- Lifts a drone's satellite receiver, with its compass, away from the currents in the frame.
- Datum: upper face of the frame's top plate.
- Receiver: a puck 50 mm across and 15 mm high, 32 g, stuck down on a 2 mm foam ring. Its underside must be 50 mm up.
- Plate: 1 mm aluminium with four 3.4 mm holes on a 40 x 34 mm rectangle. M3 x 6 screws come from below, before the plate is closed. Here the plate is a strip 46 mm wide, with a 28 x 24 mm slot under the middle of the mast. An arm's clamp and socket are screwed to its underside, 31 mm either side of the mast's axis, along the 40 mm side of the rectangle.
- The canopy's inner face is 74 mm up.
- No steel or magnetic parts near the receiver.
- Vibration: the two-bladed rotors reach 6,100 rpm, so their blades pass at up to 203 Hz. The mast should not sway at or below that.
- Landing: 25 g, or 8 N on the receiver.
- 150 a year, under cover.

A slim pole would be lighter but would sway within the rotors' range. A thin drum as wide as the receiver is far stiffer for little weight. I estimate 220 to 235 Hz, just above the 203 Hz limit; this must be measured.

- It is printed in PA12: no magnetic metal, no tool, and the open shape lets the powder out.
- The drum is 53.4 mm across with a 1.2 mm wall.
- A ledge 1.6 mm thick, with its top at 48 mm, takes the foam ring, which brings the receiver to 50 mm. Its 34 mm opening saves weight.
- The wall rises 4 mm past the ledge. It overlaps the receiver by 2 mm with 0.5 mm of room all round, so the puck is centred by hand.
- Four bosses, 8.5 mm across and 9 mm high, merge with the wall at the screw holes and pass the load straight into it. Each holds a brass M3 insert.

CAD program (CadQuery, mm):

```python
"""Satellite mast. The receiver is taped to the ledge inside its rim. Its feet stand next to the arm's clamp and socket, where the plate is stiff."""

import cadquery as cq

INSERT_D = 4
INSERT_L = 6
MAST_H = 48
MAST_D = 53.4
MAST_WALL = 1.2
MAST_RIM = 4
MAST_LEDGE = (34, 1.6)
MAST_FEET = (40, 34)
MAST_BOSS = (8.5, 9)


def ring(outside, bore, height):
    return cq.Workplane("XY").circle(outside / 2).circle(bore / 2).extrude(height)


feet = cq.Workplane("XY").rarray(*MAST_FEET, 2, 2)

mast = (
    ring(MAST_D, MAST_D - 2 * MAST_WALL, MAST_H + MAST_RIM)
    .union(ring(MAST_D, *MAST_LEDGE).translate((0, 0, MAST_H - MAST_LEDGE[1])))
    .union(feet.circle(MAST_BOSS[0] / 2).extrude(MAST_BOSS[1]))
    .cut(
        cq.Workplane("XY")
        .rarray(*MAST_FEET, 2, 2)
        .circle(INSERT_D / 2)
        .extrude(INSERT_L + 1)
    )
)

result = mast
```
